- 120 a year are needed of a wheel that carries a greenhouse robot along a heating pipe and keeps it on the pipe.
- Datum: the wheel's inner face, z outward along the axle.
- Axle: 19.05 mm, with a 4.76 square key, 25 long with round ends, centred at z = 14. The key stands 2.06 out of the axle. A 25.4 mm spacer tube bears on the inner face.
- Pipe: 51 mm across, its centre at z = 51, its top 50 below the axle's centre.
- A polyurethane tyre, 90.1 bore, 100 outside and 66 wide, is bonded on from z = 26.
- On the concrete path other wheels carry the robot; the floor is then 80 below the axle's centre, and this wheel must not touch it.
- Nothing may pass z = 100, where a castor swings.
- Load: 750 N down; up to 30 N·m from the axle.

I turn the wheel from 6061 bar: it is round throughout, and 120 a year don't pay for a casting pattern and the machining after it.

The tyre sits on a 90 mm drum. Beside it a 130 mm flange runs inside the pipe. It reaches 15 below the tread, enough to guide, and stays 15 above the concrete. Its outer side slopes away from the pipe, so it doesn't scrape the pipe's top.

From the outer end the drum is bored out to 76, 50 deep. That leaves a 7 mm wall under the tyre and a 44 mm long bore on the axle.

The keyway is broached. At 30 N·m the key presses with 30/0.0095 = 3.2 kN on about 20 x 2.05 mm, which is 77 MPa and well below the alloy's yield. An M5 set screw at z = 8 bears on the key and holds the wheel along the axle.

The model, in CadQuery:

```python
"""Rail roller. Rides the pipe on its tyre; the flange only guides it."""

import cadquery as cq

AXLE_D = 19.05
FLANGE_D = 130
TREAD_D = 100
TYRE_T = 5
ROLLER_W = 94
TYRE_FROM = 26
KEY = 4.76
KEY_SEAT = 2.7
KEYWAY_TO = 11.7
KEY_TOP = AXLE_D / 2 - KEY_SEAT + KEY
ROLLER_KEY_Z = 14
ROLLER_SET_SCREW = (KEY_TOP + 10, 0, ROLLER_KEY_Z - 6)


def chamfered(profile):
    """(radius, z) corners of a profile of (diameter, z) or (diameter, z, chamfer)."""
    corners = [cq.Vector(row[0] / 2, row[1]) for row in profile]
    out = []
    for k, (row, corner) in enumerate(zip(profile, corners)):
        neighbours = (corners[k - 1], corners[(k + 1) % len(corners)])
        out += [corner + (other - corner).normalized() * row[2] for other in neighbours] if len(row) > 2 else [corner]
    return [(point.x, point.y) for point in out]


HUB_D = TREAD_D - 2 * TYRE_T
RAIL_ROLLER = [(AXLE_D + 0.02, 0, 0.5), (44, 0, 1), (44, 12), (FLANGE_D, 12, 1), (FLANGE_D, 22, 1), (TREAD_D + 4, TYRE_FROM), (HUB_D, TYRE_FROM),
               (HUB_D, ROLLER_W, 1), (76, ROLLER_W, 0.5), (76, 44), (AXLE_D + 0.02, 44, 0.5)]

roller = cq.Workplane("XZ").polyline(chamfered(RAIL_ROLLER)).close().revolve(360, (0, 0, 0), (0, 1, 0))
keyway = cq.Workplane("XY").box(KEYWAY_TO, KEY, 44, centered=(False, True, False))
set_screw = cq.Workplane("YZ", origin=ROLLER_SET_SCREW).workplane(offset=1).circle(5 / 2).extrude(-12)

result = roller.cut(keyway).cut(set_screw)
```
